We need a mounting plate, 40 a year, that carries a cinema camera on a drone and tilts with it from level to 35 degrees nose-up. Measured ahead of the hinge axis, the camera's 1/4-20 and 3/8-16 screws stand on the centreline at 72 and 48 mm and must be able to move 12 mm aft for balance, while a 4 mm thick tilt quadrant hangs below the nose by a 7 mm long tab at 98.5 mm and an M3 screw at 112 mm, its upper edge running on to 129 mm. Two hinge blocks sit under the plate, 6.5 mm tall to the axis, each with M3 threads 40.75 mm off centre and 4.5 mm either side of the axis; the load is 70 N down, its centre moving from about 85 mm when level to 30 at full tilt, the quadrant is clamped at 101 mm, and screw heads behind the hinge reach to 2.4 mm below the axis.

Three supports, two at the hinge and one at the nose, call for a tapering plate: 112 mm wide over the hinge blocks, narrowing from 47 mm ahead to a 14 mm nose. The nose runs to 131 mm so that it covers the quadrant's whole upper edge.

I cut it by laser from 3 mm 6061-T6, drill the screw holes and anodise it black. The bending moment is greatest when the load passes mid-span: 70 x 101 / 4 = 1,770 N mm. On the 98 mm of width left there beside the slot, that is about 12 MPa, and the narrower sections ahead stay near 13.

Slots 6.75 and 9.9 mm wide let both camera screws slide 12 mm. A 4.4 x 7.4 mm slot takes the quadrant's tab, so its single screw can't let it twist.

The rear edge stops 7.5 mm behind the axis. At 35 degrees that corner is still 1 mm above the axis, about 3 mm clear of the screw heads.

The model, in build123d:

```python
"""Camera plate. y = 0 lies over the hinge."""

from build123d import *

MEDIUM = 3
THICK = 4
M3_CLEAR = 3.2
TAB_PLAY = 0.4
DECK_BLEND = 3
BLOCK = (9.5, 15)
BLOCK_HOLES = 9
HINGE_X = 36
QUADRANT_TAB_Y, QUADRANT_TAB, QUADRANT_SCREW_Y = -98.5, 7, -112     # from the hinge
PLATE_NOSE, PLATE_SHOULDER, PLATE_REAR = (7, -131), (56, -47), 7.5
BALANCE = 12                        # the camera's travel aft
CAMERA_FRONT = -108
TRIPOD = (6.35, 9.525)
TRIPOD_YS = (36, 60)
TRIPOD_PLAY = 0.4
SIDES = (1, -1)                                     # left, right


def pair(x, y):
    return [(x, y), (-x, y)]


def both_halves(half):
    return half + [(-x, y) for x, y in reversed(half)]


TILTING_BLOCKS = pair(HINGE_X + BLOCK[0] / 2, 0)


def block_screws(blocks):
    return [(x, y + s * BLOCK_HOLES / 2) for x, y in blocks for s in SIDES]


with BuildPart() as plate:
    with BuildSketch() as plan:
        Polygon(*both_halves([PLATE_NOSE, PLATE_SHOULDER, (PLATE_SHOULDER[0], PLATE_REAR)]), align=None)
        fillet(plan.vertices(), DECK_BLEND)
        with Locations(*block_screws(TILTING_BLOCKS), (0, QUADRANT_SCREW_Y)):
            Circle(M3_CLEAR / 2, mode=Mode.SUBTRACT)
        with Locations((0, QUADRANT_TAB_Y)):
            Rectangle(THICK + TAB_PLAY, QUADRANT_TAB + TAB_PLAY, mode=Mode.SUBTRACT)
        for y, d in zip(TRIPOD_YS, TRIPOD):     # the camera slides here to balance
            with Locations((0, CAMERA_FRONT + y + BALANCE / 2)):
                SlotCenterToCenter(BALANCE, d + TRIPOD_PLAY, 90, mode=Mode.SUBTRACT)
    extrude(amount=MEDIUM)

result = plate.part
```
